The scrubbing deck of a floor robot hangs on links, and on each side one lug joins two of them to the deck's 3 mm stainless housing; 600 lugs a year. From the housing's upper rear edge, where its top and rear wall would meet but for a bend of 7 mm outside radius, the link pins, with M8 threads, lie 17 mm behind, one 25 mm above and one 25 mm below; the links run beside the lug, their middle 5.5 mm off its face; a fixed rail in the lug's own plane begins 39 mm behind that edge, and the deck's motion brings the lug up to 1.5 mm nearer to it. If the deck strikes an obstacle on one side, the lower pin pushes forward with 2.0 kN and the upper one pulls back with 1.1 kN, all amid spray and detergent.

Spray and a stainless housing decide the material: 304, so that the weld joins like with like and needs no paint. The lug is a flat profile, cut by laser and tapped, 8 mm thick. That gives the M8 pins a full diameter of thread, and 2.0 kN on 8 x 8 mm bears with 31 MPa on average. But the links lie 9.5 mm from the lug's middle, which raises this to 31 x (1 + 6 x 9.5 / 8), about 250 MPa, at the thread's end if the pin's shoulder takes no share. 304 yields at 210 MPa and may bear a pin with 1.5 times that, 315 MPa, so 8 mm holds. The same offset bends the pin's thread with 2.0 kN x 5.5 mm = 11 N m at the lug's face, about 410 MPa in its 6.5 mm core, and with some 10% more a millimetre inside the lug, about 450 MPa. Class 70 yields at just that, so the pins must be of class 80, which yields at 600 MPa, and not of soft 304.

The two pin forces form a couple that tries to peel the lug off thin sheet. So it grips the housing's edge from two sides, with a foot 22 mm long on the top and another 53 mm down the rear wall. The welds then run along two faces at right angles, and the couple is spread over both. The housing's bend takes 7 mm from each foot, so 15 mm on the top and 46 mm on the wall lie on flat sheet and are welded.

Behind the pins' threads I leave 11 mm of metal. The lug ends 32 mm behind the edge, which keeps it more than 5 mm clear of the rail through the whole stroke. The rear corners are rounded with 14 mm.

The part in CadQuery (millimetres):

```python
"""Deck lug, over the housing's rear edge. Here x points to the rear, y up and z along the pins; the housing's upper rear edge lies at x = 133, y = 115."""

import cadquery as cq

RAIL_T = 8
HEAD_Y = 20
HEAD_TOP = 115
HEAD_SIDE = 113
LUG_Y = 150
LINK_Z = (90, 140)

back = HEAD_Y + HEAD_SIDE
lug = (
    cq.Workplane("XY")
    .polyline([
        (back - 22, HEAD_TOP),
        (back, HEAD_TOP),
        (back, 62),
        (LUG_Y + 15, LINK_Z[0] - 8),
        (LUG_Y + 15, LINK_Z[1] + 15),
        (back, LINK_Z[1] + 15),
        (back - 22, HEAD_TOP + 14),
    ])
    .close()
    .extrude(RAIL_T)
    .edges("|Z and >X")
    .fillet(14)
    .edges("|Z")
    .edges(cq.selectors.NearestToPointSelector((back, LINK_Z[1] + 15, RAIL_T / 2)))
    .fillet(10)
    .edges("|Z")
    .edges(cq.selectors.NearestToPointSelector((back - 22, HEAD_TOP + 14, RAIL_T / 2)))
    .fillet(3)
    .faces(">Z")
    .workplane(origin=(0, 0, 0))
    .pushPoints([(LUG_Y, z) for z in LINK_Z])
    .hole(8)
)

result = lug
```
